Cables and an air hose, in bundles of 24, 22 and 12 mm, rise through an upright steel tube in a robot's turning joint. They twist and rub as the joint turns 170° either way, and must never touch the steel or its ends. The tube is 90 mm inside, 100 outside and 211 long. The bundles sweep sideways just above its top. At assembly the tube is pushed up from below through an oil seal with a 100 mm lip, with this lining already in it. The hall is between 0 and 40 °C, and the lining must not drop out in the cold. The yearly need is 400.

Acetal slides well against cable jackets and turns cleanly from tube. The liner is 90.08 mm outside, a light press in the steel, with an 80 mm bore. Acetal shrinks about 0.009 mm per degree more than steel over this diameter, so the 0.08 mm of grip is gone some 9 degrees below room temperature, at 11 °C.

A press fit alone would let it fall. It therefore hangs on the tube's top by a collar 5 mm high. At 99 mm across, the collar is smaller than the tube, but it still touches the oil seal's lip, which when free is some 1 to 2 mm smaller than its 100 mm shaft. The collar's edges could fold or nick the lip, so a thin, greased, tapered sleeve must cover the collar and the tube's end as they go through, and is then drawn off upward. The cables bend most at the top, so that mouth is rounded to 8 mm, for which the collar gives the width. At the bottom the liner stands 8 mm out of the tube and is rounded to 3.5 mm, nearly all that its 5 mm wall allows.

The part in FreeCAD (millimetres):

```python
"""Cable liner. It keeps the cables off the steel tube and its ends. Cold loosens its fit, so it hangs by a collar, which passes the tube's lip seal."""

import math
import FreeCAD as App
import Part
from FreeCAD import Vector

PRESS = 0.04
BASE_DECK = 225
CABLE_TUBE = 100
CABLE_TUBE_BOLTS_HEAD = BASE_DECK - 6
DECK = 435
CABLE_TUBE_TOP = DECK - 5


def point(d, level):
    """A point of the half section, from its diameter and level."""
    return Vector(d / 2, 0, level)


start, end, outside, collar = CABLE_TUBE_BOLTS_HEAD - 8, DECK, CABLE_TUBE - 10 + 2 * PRESS, CABLE_TUBE - 1
bore = 80
chamfer = 1
mouths = (3.5, 8)  # the radii at the bore's two ends
low, high = mouths
bend = 1 - math.sqrt(0.5)  # an arc's middle, from the corner it rounds, per radius

outline = Part.makePolygon([
    point(bore + 2 * low, start),
    point(outside - 2 * chamfer, start),
    point(outside, start + chamfer),
    point(outside, CABLE_TUBE_TOP),
    point(collar, CABLE_TUBE_TOP),
    point(collar, end - chamfer),
    point(collar - 2 * chamfer, end),
    point(bore + 2 * high, end),
])
top_mouth = Part.Arc(
    point(bore + 2 * high, end),
    point(bore + 2 * high * bend, end - high * bend),
    point(bore, end - high),
).toShape()
wall = Part.LineSegment(point(bore, end - high), point(bore, start + low)).toShape()
bottom_mouth = Part.Arc(
    point(bore, start + low),
    point(bore + 2 * low * bend, start + low * bend),
    point(bore + 2 * low, start),
).toShape()

section = Part.Face(Part.Wire(outline.Edges + [top_mouth, wall, bottom_mouth]))
liner = section.revolve(Vector(0, 0, 0), Vector(0, 0, 1), 360)

result = liner
Part.show(result)
```
